A charged spring must stay latched until a trip shaft turns. The latch is a lever that swings on this shaft and carries a roller, which drops into a cam's notch. Places are from the shaft's axis, seen from the front, with the lever latched.

- Shaft: 9.95 mm. Between its shoulder and a washer 8.4 mm are free.
- Roller: centre 63 mm straight up, on a pin with a 5.5 mm seat. The cam pulls it upward with 1.4 kN, 4.6 mm in front of the free space.
- A 6 mm lifting pin, 12.3 left and 30 up, turns clockwise with the shaft and must push the lever aside.
- A crank's boss, 22 mm across, comes to rest in the same layer at 17 left, 72 up.
- A spring of 16 to 21 N, hooked on a 6 mm pin that is pressed into the lever, pulls from 61.5 left, 6 up. On the cam's rim, where the lever stands 8.7° clockwise from latched, the roller needs about 7 N.
- Yearly need: 800.

The lever is a flat piece, 8 mm thick to suit its space, so it is laser cut and only its holes are reamed. Wear steel of 450 HB resists the lifting pin on its flank without any hardening afterwards.

The roller sits beside the lever, so the pull also bends it. At the roller's eye, the weakest section, 7.5 × 8 mm remain: 1.4 kN × 8.8 mm / 80 mm³ plus 1.4 kN / 60 mm² is about 180 MPa.

The arm has two widths. Up to 38 mm from the shaft it is 18 wide, which brings its flank to 0.3 mm from the lifting pin, so hardly any trip travel is lost. Towards the roller it narrows to 13. There the crank's boss passes with under 2 mm to spare, and an arm of 18 would strike it.

A tail, 26 mm long and 58° from the arm, takes the spring. On the rim its lever is about 21 mm: 21 N × 21 / 62 = 7 N at the roller.

The part in FreeCAD (millimetres):

```python
"""Pawl. The roller's arm lies along x, with a slim tip that the crank passes when latched; the spring pulls on the tail."""

from math import cos, radians, sin

import FreeCAD as App
import Part
from FreeCAD import Vector


def polar(centre, radius, angle):
    return centre + Vector(radius * cos(radians(angle)), radius * sin(radians(angle)), 0)


ZERO = Vector(0, 0, 0)
TIGHT = 0.02
CRANK_T = 8
PAWL_L = 63
PAWL_TAIL = (26, 58)
PAWL_SEAT = 5.5


def limb(length, angle, width):
    """A round-ended arm from the hub's centre."""
    r = width / 2
    a, b = Vector(0, -r, 0), Vector(length, -r, 0)
    c, d = Vector(length, r, 0), Vector(0, r, 0)
    outline = Part.Wire([
        Part.makeLine(a, b),
        Part.Arc(b, Vector(length + r, 0, 0), c).toShape(),
        Part.makeLine(c, d),
        Part.makeLine(d, a),
    ])
    solid = Part.Face(outline).extrude(Vector(0, 0, CRANK_T))
    return solid.rotated(ZERO, Vector(0, 0, 1), angle)


def hole(d, at):
    return Part.makeCylinder(d / 2, CRANK_T + 2, at - Vector(0, 0, 1))


tail = polar(ZERO, *PAWL_TAIL)

hub = Part.makeCylinder(21 / 2, CRANK_T)
web = Part.makeBox(38 - 5.5, 18, CRANK_T, Vector(5.5, -9, 0))
web = web.makeFillet(2, [e for e in web.Edges if e.BoundBox.ZLength > CRANK_T / 2])

pawl = hub.multiFuse([limb(PAWL_L, 0, 13), limb(*PAWL_TAIL, 14), web]).removeSplitter()
for d, at in [(10, ZERO), (PAWL_SEAT, Vector(PAWL_L, 0, 0)), (6 - TIGHT, tail)]:
    pawl = pawl.cut(hole(d, at))

result = pawl.removeSplitter()
Part.show(result)
```
